Underside skin for the right inner wing panel of a cargo drone. Datum: wing joint; x outboard, y aft, depth below the chord plane.

- Inner face: x 4 to 1544, straight between ends. Leading edge y −250 to −107, trailing edge 194 to 179. Greatest depth 24.5 to 14.6, at 37% chord; 61% of that at 10% chord, 53% at 75%.
- Upper skin meets it at both edges. Ribs stand at most 188 apart. Six spruce stringers, 4 wide, are bonded to the inner face from x 20 to 515.
- Aileron: x 617 to 1383, nose radius 10, hinge y 126 to 119.
- Servo access at (1230, 35), under a hatch 80 × 94.
- Two 4.8 plates pass down at x 527 and 583, y −132 to 58. Between them a connector, 51 × 40, reaches through at (555, −95).
- A 7 mm lead passes down at (1480, −75).
- A spar takes the bending; the skin takes torsion and 1.5 kPa.
- Outdoors; 200 a year.

The surface is nearly flat across the span and curved along the chord, so 5052 sheet can be pressed to it and then pierced. I choose 0.46 mm: lift stretches the underside, so buckling is less of a threat here than on top, and every tenth of a millimetre adds about 0.13 kg.

The aileron opening is 770 mm long, 2 mm clear at each end, and runs from 8.5 mm ahead of the hinge to the trailing edge. The servo opening is 68 × 64 mm, which leaves the hatch a rim to be taped to. One window of 68 × 200 mm passes both plates and the connector between them; two slots would leave sheet in the connector's way. The lead has a 40 × 16 mm slot, whose rim must get a plastic edge strip before the lead is laid, or the thin sheet can chafe through the insulation. All these windows have rounded corners, 3.5 mm or more, so that cracks don't start there. The sheet stays whole at (1490, −24): the screw that locks the outer wing there goes in from above, so nothing would pass an 11 mm hole like the upper skin's.

The part in FreeCAD (millimetres):

```python
"""Right inner bottom skin. Outboard is -x and z points up, so the brief's x and depth are negative here."""

import math
import FreeCAD as App
import Part
from FreeCAD import Vector

SEAM = 0.09  # half of an adhesive line between two half shells
JOINT_X = 675  # where the wings plug into the stubs
SKIN = 0.38
INNER_SKIN = 0.46
DIHEDRAL = 4
WING_START, SPLIT_X, WING_END = 4, 1544, 2700
WING_ROOT, WING_TIP = (0, -250, 194, 46, 24), (WING_END, 0, 167, 11, 7)  # x, leading edge, trailing edge, height above and below the chord
FOIL_STEPS = 120
FOIL_FULLNESS = (0.96, 0.48, 0.42, -0.08)  # a laminar section, thickest at 37% of the chord
BOOM_X = 1230
BOOM_Y = -35
BOOM_TUBE = (50.8, 63.5)
LUG_REACH = 95
NACELLE_X = 1490
SPAR_Y = -45
SPAR_W = 25
PLATE_T = 4.76
BOOM_RIB_X = (BOOM_TUBE[0] + PLATE_T) / 2 + 0.2
AILERON = (62, 10)  # chord behind the hinge, nose radius
INNER_AILERON = (617, 1383)
LINK = 75
SERVO_BAY = (68, 64)
SERVO_SCREW_Y = (-34, 14)


def steps(first, last, count):
    return [first + (last - first) * k / count for k in range(count + 1)]


def fullness(along):
    """An aerofoil's height over that of an ellipse; along is -1 at the leading edge and 1 at the trailing edge."""
    along = min(max(along, -1), 1)
    return FOIL_FULLNESS[0] - sum(c * along ** (k + 1) for k, c in enumerate(FOIL_FULLNESS[1:]))


def foil_height(y, lead, trail, high):
    along = (2 * y - lead - trail) / (trail - lead)
    return high * fullness(along) * math.sqrt(max(1 - along ** 2, 0)) + math.copysign(SEAM, high)


def foil(x, lead, trail, high, count=FOIL_STEPS):
    """One side of an aerofoil across x."""
    points = []
    for t in steps(0, math.pi, count):
        y = lead + (trail - lead) * (1 - math.cos(t)) / 2
        points.append(Vector(x, y, foil_height(y, lead, trail, high)))
    return points


def wing_row(x):
    return tuple(u + (v - u) * x / WING_END for u, v in zip(WING_ROOT, WING_TIP))


def grown(net, by, up):
    """A pair of sections moved outward in their planes. Rims stay on the parting."""
    moved = []
    for arc in net:
        row = []
        for j, point in enumerate(arc):
            if j == 0:
                along = up
            elif j == len(arc) - 1:
                along = up * -1
            else:
                along = arc[j + 1] - arc[j - 1]
            onward = (net[1][j] - net[0][j]).normalize()
            normal = along.cross(onward).normalize()
            row.append(point + (normal - onward * (normal.x / onward.x)) * by)
        moved.append(row)
    return moved


def curve(points):
    spline = Part.BSplineCurve()
    spline.interpolate(Points=points, Parameters=[float(k) for k in range(len(points))])
    return spline.toShape()


def spans(points):
    """A close-set aerofoil as a chain of parabolas."""
    return [curve(points[k:k + 3]) for k in range(0, len(points) - 1, 2)]


def skin(net, wall, up):
    """A skin of even thickness laid over a net."""
    wires = []
    for a, b in zip(grown(net, wall, up), net):
        wires.append(Part.Wire([*spans(a), Part.makeLine(a[-1], b[-1]), *spans(b[::-1]), Part.makeLine(b[0], a[0])]))
    return Part.makeLoft(wires, True, True)


def wing_net(first, last):
    return [foil(*row[:3], -row[4]) for row in (wing_row(first), wing_row(last))]


def hinge_line(span, chord):
    """The middle of a control surface's hinge, a chord ahead of the trailing edge; its length."""
    sweep = math.atan2(WING_TIP[2] - WING_ROOT[2], WING_TIP[0] - WING_ROOT[0])
    x = sum(span) / 2
    middle = Vector(x, wing_row(x)[2] + SKIN - chord / math.cos(sweep), 0)
    return App.Placement(middle, App.Rotation(Vector(0, 0, 1), math.degrees(sweep))), (span[1] - span[0]) / math.cos(sweep)


FAR = 2000


def window(size, point, radius, place=App.Placement()):
    """A rectangular opening through all."""
    corner = Vector(point[0] - size[0] / 2, point[1] - size[1] / 2, -FAR)
    box = Part.makeBox(size[0], size[1], 2 * FAR, corner)
    box = box.makeFillet(radius, [e for e in box.Edges if e.BoundBox.ZLength > FAR])
    return box.transformed(place.toMatrix())


BOOM_SPAN = (BOOM_X - JOINT_X) / math.cos(math.radians(DIHEDRAL)) - 1.5


def nose_way_y(x):
    """The power cables' way ahead of the spar."""
    return (wing_row(x)[1] + SPAR_Y - SPAR_W / 2) / 2 + 6


hinge, length = hinge_line(INNER_AILERON, AILERON[0])
horn_x = 230  # from the hinge's middle

panel = skin(wing_net(WING_START, SPLIT_X - 0.25), INNER_SKIN, Vector(0, 0, -1))
for opening in (
    window((length + 4, 200), (0, 100 - 0.85 * AILERON[1]), 3.5, hinge),  # aileron
    window(SERVO_BAY, (horn_x, sum(SERVO_SCREW_Y) / 2 - LINK), 6, hinge),  # servo bay
    window((2 * BOOM_RIB_X + 12, 2 * LUG_REACH + 10), (BOOM_SPAN, BOOM_Y - 2), 4),  # boom
    window((40, 16), (NACELLE_X - 10, nose_way_y(NACELLE_X) + 4), 7),  # power cables
):
    panel = panel.cut(opening)

result = panel.mirror(Vector(0, 0, 0), Vector(1, 0, 0))
Part.show(result)
```
